In a flat gripper this piston drives a steel wedge 6 mm each way at up to 8 bar, and if one jaw grips alone the whole 3.1 kN acts 20.8 mm off the axis. Taking the rod's free end as datum, in its lowest position, a wall with a 20.3 mm hole and a 20 mm rod seal lies from 6.3 to 11 mm, the rear stop is at 25.25 mm, the bore is 70 mm, and the wedge, guided by its own lugs 4.5 mm before the datum, brings an 11.95 mm pilot 3 mm long and an M6 screw that reaches 13.7 mm in. It takes a 64.8 × 2.62 mm X-ring and four 6 × 3 mm magnets, kept in line with switches at 41.3 mm radius and, anticlockwise as seen from the rear stop, at 13°, 47°, 133° and 167°; a blind 3.5 mm hole in the housing, at 26 mm radius and 150°, is free for that; 600 a year.

Rod and disc are turned in one piece from 7075-T6, whose strength serves the thread that holds the wedge screw's preload. Rod and rim are hard anodised and polished to slide.

The wall is too short to guide the rod, so the rim does it. The disc is 8 mm thick and 69.85 mm across, with the seal groove close to its lower face. That leaves a 3.7 mm land above the groove. With the load 20.8 mm off the axis and 21.5 mm between the supports, the land carries 3.0 kN, or 12 MPa.

The groove gives the 2.62 mm ring 2.25 mm of room, a squeeze of 14%. A pad 0.25 mm high takes the stop and lets air under the disc.

Magnet pockets at 29.5 mm radius end 0.8 mm above the groove. A seat for a 3 mm pin at 26 mm radius keeps them under the switches. The rod's end takes pilot and screw.

The model, in CadQuery:

```python
"""Piston, in its lowest position: the rod's free end, the brief's datum, lies at z = 11, and the disc is above it."""

from math import asin, cos, degrees, hypot, radians, sin, tan
import cadquery as cq


class Bore:
    def __init__(self, d, depth, mouth, drill, drill_depth, pitch=0):
        self.d, self.depth, self.mouth = d, depth, mouth
        self.drill, self.drill_depth, self.pitch = drill, drill_depth, pitch


DRILL_POINT = 0.3  # height of a 118 degree point, in diameters
SENSOR_ANGLES = (30, 150)
EDGE = 0.2  # how far above the face a hole's cutter starts
LEAD_IN = 0.3
BORE_D = 70
ROD_D = 20
FLOOR_Z = 22
BORE_LEAD, SEAL_LEAD_ANGLE = 1, 30  # lead-in for the seals
PISTON_T, PISTON_PLAY = 8, 0.15  # the play is before anodising
PAD_D, PAD_H = 30, 0.25  # stop pads, which let the air behind the piston
PISTON_Z0 = FLOOR_Z + PAD_H
PISTON_Z1 = PISTON_Z0 + PISTON_T
X_GLAND = 2.25
X_GROOVE_W = 3
PISTON_LIP = 1  # below the groove; the rest of the rim is one guide land
PISTON_SEAL_Z = PISTON_Z0 + PISTON_LIP + X_GROOVE_W / 2
SLOT_U = 39.5
SLOT_T = 12
MAGNET_D, MAGNET_H, MAGNET_R = 6, 3, 29.5  # 5.9 mT at the switch; a 2.8 mT switch trips 5 mm to either side of them
MAGNET_SEAT_D, MAGNET_SEAT_DEPTH = MAGNET_D + 0.2, MAGNET_H + 0.2
PIN_D = 3
PIN_R = 26
PIN_ANGLE = SENSOR_ANGLES[1]
PIN_SEAT = Bore(PIN_D - 0.03, 4, 3.6, 2.8, 4.6)
WEDGE_Z = 11
PILOT_D = 12
PILOT_SEAT_DEPTH = 3.3
ROD_TAP = Bore(6, 12, 6.4, 5, 13.5, 1)  # from the floor of the pilot's seat


def polar(angle, u):
    """The point u out along a radius at that angle."""
    a = radians(angle)
    return u * cos(a), u * sin(a)


MAGNETS = [polar(a + side * degrees(asin(SLOT_T / hypot(SLOT_U, SLOT_T))), MAGNET_R) for a in SENSOR_ANGLES for side in (-1, 1)]
PIN_AT = polar(PIN_ANGLE, PIN_R)
SEAL_LEAD = BORE_LEAD * tan(radians(SEAL_LEAD_ANGLE))
PILOT_SEAT_SECTION = [(PILOT_D / 2 + LEAD_IN, WEDGE_Z), (PILOT_D / 2, WEDGE_Z + LEAD_IN), (PILOT_D / 2, WEDGE_Z + PILOT_SEAT_DEPTH)]
PISTON_SECTION = [
    (ROD_D / 2 - SEAL_LEAD, WEDGE_Z), (ROD_D / 2, WEDGE_Z + BORE_LEAD), (ROD_D / 2, FLOOR_Z),
    (PAD_D / 2 - PAD_H, FLOOR_Z), (PAD_D / 2, PISTON_Z0), ((BORE_D - PISTON_PLAY) / 2 - LEAD_IN, PISTON_Z0),
    ((BORE_D - PISTON_PLAY) / 2, PISTON_Z0 + LEAD_IN), ((BORE_D - PISTON_PLAY) / 2, PISTON_Z1 - LEAD_IN),
    ((BORE_D - PISTON_PLAY) / 2 - LEAD_IN, PISTON_Z1)]


def drilled(bore, at):
    """The cutter for a drilled, reamed or tapped hole with its countersink and drill point, sunk upwards from a point."""
    sink = EDGE + (bore.mouth - bore.d) / 2
    corners = [(0, -EDGE), (bore.d / 2 + sink, -EDGE), (bore.d / 2, sink - EDGE), (bore.d / 2, bore.depth),
               (bore.drill / 2, bore.depth), (bore.drill / 2, bore.drill_depth),
               (0, bore.drill_depth + DRILL_POINT * bore.drill)]
    return cq.Workplane("XZ", origin=at).polyline(corners).close().revolve(360, (0, 0), (0, 1))


def turned(corners):
    """A turned shape from its half section, closed along the axis."""
    outline = [(0, corners[0][1]), *corners, (0, corners[-1][1])]
    return cq.Workplane("XZ").polyline(outline).close().revolve(360, (0, 0), (0, 1))


piston = turned(PISTON_SECTION)
groove = (
    cq.Workplane("XZ")
    .moveTo(BORE_D / 2 - X_GLAND / 2, PISTON_SEAL_Z)
    .rect(X_GLAND, X_GROOVE_W)
    .revolve(360, (0, 0), (0, 1))
)
piston = piston.cut(groove)

# Seat and thread for the wedge
piston = piston.cut(turned(PILOT_SEAT_SECTION))
piston = piston.cut(drilled(ROD_TAP, (0, 0, WEDGE_Z + PILOT_SEAT_DEPTH)))

# Pin seat and magnet pockets
piston = piston.cut(drilled(PIN_SEAT, (*PIN_AT, PISTON_Z0)))
piston = (
    piston.faces(">Z")
    .workplane(origin=(0, 0, PISTON_Z1))
    .pushPoints(MAGNETS)
    .hole(MAGNET_SEAT_D, MAGNET_SEAT_DEPTH)
)
piston = piston.faces(">Z").edges(cq.selectors.RadiusNthSelector(0)).chamfer(LEAD_IN)

result = piston
```
